- Throws a drive tray's hand lever open when its latch is released, and still presses at the open stop, 43° on.
- Datum: lever's pivot axis, a 3.0 pin; +x forward, +y right; lever shut.
- The coil sits in a housing slot 4.0 high that reaches from y −2.6 to +9.2. The slot's rear wall, at x −2.5, takes one end.
- The lever offers a steel face at x +4.2, from y 0 to +6.4, for the other end.
- Torque: at least 8 N·mm shut and 3 N·mm open. The lever is shut by hand, so no more than 15 N·mm.
- It is fitted slack, with the lever open.
- 500 cycles in a server's warm air, without rust.
- 500,000 a year.

A torsion spring round the pin fits the slot and needs no fixing. I wind it from 0.5 stainless spring wire on the wire bender.

The coil's mean diameter is 4.2, which leaves 0.35 all round the pin. About 5.4 turns at 0.55 pitch stand 3.5 high in the 4.0 slot.

The rate is 190,000 × 0.5⁴ / (10.8 × 4.2 × 5.4), about 48 N·mm a turn. Wound up by 73° with the lever shut it gives 9.8 N·mm; at the open stop 30° remain, for 4 N·mm. Bending stress when shut is 32 × 9.8 / (π × 0.5³), about 800 MPa before the curvature is counted, which hard spring wire bears.

The legs are straight and lean until their tips meet their faces. The one on the housing is 9 long, to keep the coil in its slot; the one on the lever is 6, to stay on the steel face.

The program draws the spring wound up, as it sits with the lever shut, its legs 20° apart. Bent to that shape it would not press at all. The wire bender must make it slack: the lever's leg 73° further forward, 93° from the other, which leaves about 5.2 turns. Bent at 4.2 mean diameter, the coil closes to about 4.05 when the lever is shut and still clears the pin by 0.27 all round.

CAD program (FreeCAD, mm):

```python
"""Lever spring, drawn wound up with the lever shut. Slack, as it is bent, its lever leg stands 73° further toward +x."""

from math import asin, atan, cos, degrees, hypot, radians, sin
import FreeCAD as App
import Part
from FreeCAD import Vector

PLAY = 0.2
SHEET = 0.6
PIVOT = Vector(10.5, -30.4, 0)
FACE_BACK = 15.5
WEB_X = FACE_BACK - PLAY
WIRE, COIL_R, COIL_PITCH, COIL_TURNS, LEGS = 0.5, 2.1, 0.55, 5, (9, 6)  # the longer leg on the bezel keeps the coil in its nest
SLOT_X = 8


def spring_path():
    """Bezel leg, coil and lever leg. Each leg leans out from +y until its tip meets its face."""
    faces = (PIVOT.x - SLOT_X, WEB_X - SHEET - PIVOT.x)
    rear, fore = (degrees(asin((face - WIRE / 2) / hypot(COIL_R, leg)) - atan(COIL_R / leg)) for face, leg in zip(faces, LEGS))
    height = (COIL_TURNS + (180 - rear - fore) / 360) * COIL_PITCH
    helix = Part.makeHelix(COIL_PITCH, height, COIL_R)
    helix.Placement = App.Placement(Vector(0, 0, -height / 2), App.Rotation(Vector(0, 0, 1), 180 + rear))
    coil = helix.Edges[0]
    first, last = (
        Vector(-leg * sin(radians(angle)), leg * cos(radians(angle)), 0) for leg, angle in zip(LEGS, (rear, -fore))
    )
    start, end = coil.valueAt(coil.FirstParameter), coil.valueAt(coil.LastParameter)
    return Part.LineSegment(start + first, start).toShape(), coil, Part.LineSegment(end, end + last).toShape()


def sweep_wire(run):
    origin, normal = run.valueAt(run.FirstParameter), run.tangentAt(run.FirstParameter)
    profile = Part.Wire(Part.Circle(origin, normal, WIRE / 2).toShape())
    return Part.Wire(run).makePipeShell([profile], True, True)


bezel_leg, coil, lever_leg = (sweep_wire(run) for run in spring_path())

result = bezel_leg.fuse(coil).fuse(lever_leg)
Part.show(result)
```
